Two identical halves, 100,000 a year in all, close round the middle of an outdoor insulator and hold a fuse cutout of up to 5 kg on its crossarm, against a hook stick's pull of 150 N, square to the insulator and 135 mm beyond their edge. They grip a knurled steel waist of 36 mm diameter, 26.4 mm wide between its collars, and silicone sheds of 95 mm diameter stand about 29 mm to either side of its middle. On the crown of one half stands the mounting strap, a steel plate 5 mm thick and 33 mm wide, square to the insulator's axis; the fitter slackens the clamp to turn that strap from its packed to its service position, then tightens it again outdoors, near the coast.

The clamp must grip hard, yet let the strap turn at the site, so it is a bolted pair. One stamping serves for both halves, which doubles the output of its die.

Each is a 5 mm strip, 26 mm wide, which fits between the collars with 0.4 mm of play. The arch has a radius of 18.03 mm, the last 0.03 mm being room for zinc. The strap's 33 mm foot rests wholly on the round of the arch, clear of the bends to the ears.

The ears stand 7 mm apart, so the bolts draw the arches onto the waist before the ears can meet. They therefore bend like springs, and S355 is chosen for its higher yield. Where the arch leaves the waist, 29 mm from the bolt, the 26 by 5 mm section yields at about 1,300 N a bolt. The nuts must not be tightened like a solid joint.

The hook stick sets the strip's thickness. The pull of 150 N acts 161 mm from the clamp's far edge and the bolts only 13 mm from it, so without friction it takes about 930 N a bolt to keep the insulator from rocking. A 3 mm strip would yield at about 480 N, only half of that. The nuts are tightened to about 1,100 N a bolt, between the need and the yield. The mounting strap's designer is asked to cut its foot to the arch's outer radius of 23.03 mm. The model below lacks the strap.
 Two M6 bolts sit 46 mm from the axis, near the sheds' rims, where a spanner reaches them. They are 25 mm long, for 23.8 mm of ears, gap, lock washer and nut. Plating follows the welding of the strap.

The model, in build123d:

```python
"""Clamp half."""

from build123d import *

CENTRE_WAIST = 36
M6_HOLE = 6.6
CLAMP_T, CLAMP_W, CLAMP_L, CLAMP_GAP, CLAMP_BOLT_Y = 5, 26, 114, 7, 46  # thick enough to hold against the hook stick
CLAMP_R = CENTRE_WAIST / 2 + 0.03  # with room for the zinc


def hoop(bore_r, t, length, ear):
    """The section of a strap that arches over the origin, with its ears' undersides at the height ear."""
    def arch(r, top, corner):
        with BuildSketch() as shape:
            with Locations((0, -bore_r)):
                SlotCenterToCenter(2 * bore_r, 2 * r, rotation=90)
            with Locations((0, top)):
                Rectangle(length, 4 * bore_r, align=(Align.CENTER, Align.MAX))
            fillet([v for v in shape.vertices() if abs(v.Y - top) < 0.01 and abs(v.X) < length / 3], corner)
        return shape.sketch
    return arch(bore_r + t, ear + t, 2 * t) - arch(bore_r, ear, 3 * t)


with BuildPart() as part:
    with BuildSketch(Plane.YZ):
        add(hoop(CLAMP_R, CLAMP_T, CLAMP_L, CLAMP_GAP / 2))
    extrude(amount=CLAMP_W / 2, both=True)
    with GridLocations(0, 2 * CLAMP_BOLT_Y, 1, 2):
        Hole(M6_HOLE / 2)

result = part.part
```
